A small transformer in our solar inverter makes 24 V from the 1,100 V DC link. We need the body that carries its windings, core and pins, 20,000 a year.

The datum is the middle of the winding axis, which lies level, 20 mm above the circuit board. The ETD 49 core has a 16.3 mm middle leg in a round window 37 mm across and 36.2 mm long. It is 16.4 mm high and weighs 0.12 kg (25.5 cm³ of ferrite).

Windings and tapes build up 6.1 mm and are 29.4 mm wide. Wire ends up to 1 mm thick run down beside them.

Ten 1.11 mm pins stand 20.32 mm either side along the axis. Across it, the link row is at 22.86, 12.7, -12.7 and -17.78 mm, the 24 V row at ±12.7, ±17.78 and ±22.86 mm. Their collars need 1.5 mm above the board. Keep pins 7 mm from the core.

The pins get soldered. It must not feed a fire.

The body insulates 1,100 V, holds pins while they are soldered and must not feed a fire, so I mould it in PBT-GF30 V0. The mould opens along the bore, and two slides form the winding room.

The tube is 19.4 mm outside. Its bore is 17 mm at the middle, 0.35 mm clear of the core's leg all round, and widens by 1° toward both ends for release. That takes the wall from 1.2 to 0.9 mm.

The flanges stand 32 mm apart, which leaves 1.3 mm on each side of the tapes for the wire ends. At 35.7 mm across they rise 2 mm above the last tape and clear the core's window by 0.65 mm.

Under each flange a rail 52 mm long and 4 mm high holds the pins. Their holes lie across the mould's pull, so they are drilled: 1.1 mm for a press fit and 2.8 mm deep. The pins then end 7.5 mm below the core, which is glued on two shelves over each rail.

The model, in build123d:

```python
"""Transformer bobbin."""

from build123d import *

def grid(columns, rows):
    return [(a, b) for b in rows for a in columns]


def both(*values):
    """Each value on both sides of zero."""
    return sorted({side * v for v in values for side in (-1, 1)})


def row(count, pitch, middle=0):
    return [middle + (k - (count - 1) / 2) * pitch for k in range(count)]


def around(centres, points):
    return [(a + u, b + v) for a, b in centres for u, v in points]


MOULD_DRAFT = 1
SEAT_DRAFT = 0.6
STAGE_XS, GATE_OFFSET, BOOST_PIN_Y, LEG_PIN_Y, MODULE_PITCH = row(3, 30, -12), 15, 18, 27, 3.2  # the modules' pins
FUSE = (10.3, 85)
RECTIFIER_SINK = (50, 13, 63)
TRANSFORMER_AXIS = 20
ETD = (48.7, 16.4, 24.7)
BOBBIN_BORE, BOBBIN_TUBE, BOBBIN_FLANGE, BOBBIN_L, BOBBIN_ROOM = 17, 19.4, 35.7, 35, 32  # ETD bobbin 49
PIN_RAIL, PIN_RAIL_Z, PIN_ROWS, PIN_PITCH = (45, 52), (1.5, 5.5), 40.64, 5.08
PIN_HOLE = 1.1
PIN_SEAT = 4.3
PINS = {  # the thick solder pins and the modules' press-fit pins: their hole, and their places, pole by pole
    "tap": (1.6, [grid(row(4, 3.2), row(4, 3.2))]),
    "terminal": (2, [grid(both(3.5), both(3.5))]),
    "arrester": (1.8, [grid([x], both(2.5)) for x in both(11)]),
    "string sensor": (2.2, [grid([x], [-8, -4]) for x in both(6.5)]),
    "link capacitor": (1.6, [grid([x], both(10.2)) for x in both(17.5)]),
    "arc sensor": (1.1, [[(x, 0)] for x in both(3.81)]),
    "leg module": (1.2, [[at] for at in around(grid([-38, -23, -8, 2, 42], [-LEG_PIN_Y]), grid(row(2, MODULE_PITCH), [0])) + [(24, -LEG_PIN_Y)]]),
    "boost module": (1.3, [*[grid(row(4, MODULE_PITCH, x), row(2, MODULE_PITCH, -BOOST_PIN_Y)) for x in both(18)], *[grid(row(3, MODULE_PITCH, x), [BOOST_PIN_Y]) for x in STAGE_XS],
                           *[[(x, BOOST_PIN_Y)] for pair in [*[stage + GATE_OFFSET for stage in STAGE_XS], 48] for x in row(2, MODULE_PITCH, pair)]]),
    "phase sensor": (2.8, [grid(row(5, 5, -5), [y]) for y in both(12)]),
    "relay": (3.2, [grid(row(5, 5.5, -4), [y]) for y in both(15)]),
    "winding": (9.5, [[(0, y)] for y in both(15)]),
    "fuse": (1.6, [grid([x], both(2)) for x in both(FUSE[1] / 2 - 5)]),
    "transformer": (1.4, [*[[(-PIN_ROWS / 2, k * PIN_PITCH)] for k in (4.5, 2.5, -2.5, -3.5)], *[grid([PIN_ROWS / 2], row(3, PIN_PITCH, k * PIN_PITCH)) for k in (3.5, -3.5)]]),
    "rectifier sink": (2.6, [grid(both(12.7), [1.25 - RECTIFIER_SINK[1] / 2])]),
}
ACROSS = {"x": (Plane.YZ, 1), "y": (Plane.XZ, -1), "z": (Plane.XY, 1)}
CUT = Mode.SUBTRACT


def oblong(width, height, radius=0, at=((0, 0),)):
    with BuildSketch() as sketch:
        with Locations(*at):
            if radius >= min(width, height) / 2:
                SlotOverall(max(width, height), min(width, height), rotation=90 * (height > width))
            elif radius:
                RectangleRounded(width, height, radius)
            else:
                Rectangle(width, height)
    return sketch.sketch


def discs(diameter, at=((0, 0),)):
    with BuildSketch() as sketch:
        with Locations(*at):
            Circle(diameter / 2)
    return sketch.sketch


def pad(sketch, start, end, along="z", draft=0, mode=Mode.ADD):
    """Extrudes a sketch along an axis, narrowing from start by the draft. Sketches across x are in (y, z), across y in (x, z)."""
    plane, way = ACROSS[along]
    with BuildPart() as feature:
        extrude(sketch, amount=abs(end - start), dir=(0, 0, 1), taper=draft)
        if way * (end - start) < 0:
            mirror(about=Plane.XY, mode=Mode.REPLACE)
    add(plane.offset(way * start) * feature.part, mode=mode)


def pocket(sketch, start, end, along="z", draft=0):
    pad(sketch, start, end, along, draft, CUT)


def between(across, up, radius=0):
    """A rectangle between two values each way."""
    return oblong(abs(across[1] - across[0]), abs(up[1] - up[0]), radius, [(sum(across) / 2, sum(up) / 2)])


TRANSFORMER_PINS = [pin for pole in PINS["transformer"][1] for pin in pole]


def bobbin_moulding():
    """Its axis is x; under each flange lies a rail for the pins, and over it two shelves on which the core is glued."""
    rail = between(both(PIN_RAIL[1] / 2), [z - TRANSFORMER_AXIS for z in PIN_RAIL_Z], 0.5)
    shelves = [between(row(2, 8, y), (-ETD[1] / 2 - 1.5, -ETD[1] / 2)) for y in both(9.5)]
    with BuildPart() as part:
        for side in (-1, 1):
            pad(discs(BOBBIN_FLANGE), side * BOBBIN_ROOM / 2, side * BOBBIN_L / 2, "x", MOULD_DRAFT)
            for sketch in [rail, *shelves]:
                pad(sketch, side * BOBBIN_ROOM / 2, side * PIN_RAIL[0] / 2, "x", MOULD_DRAFT)
        for side in (-1, 1):
            pocket(oblong(BOBBIN_ROOM, 2 * PIN_RAIL[1]), 0, side * TRANSFORMER_AXIS, draft=-SEAT_DRAFT)
        pad(discs(BOBBIN_TUBE), *both(BOBBIN_L / 2), "x")
        for side in (-1, 1):
            pocket(discs(BOBBIN_BORE), 0, side * BOBBIN_L / 2, "x", -MOULD_DRAFT)
    return part.part


with BuildPart() as part:
    add(bobbin_moulding())
    pocket(discs(PIN_HOLE, TRANSFORMER_PINS), -TRANSFORMER_AXIS, PIN_SEAT - TRANSFORMER_AXIS)  # a press fit

result = part.part
```
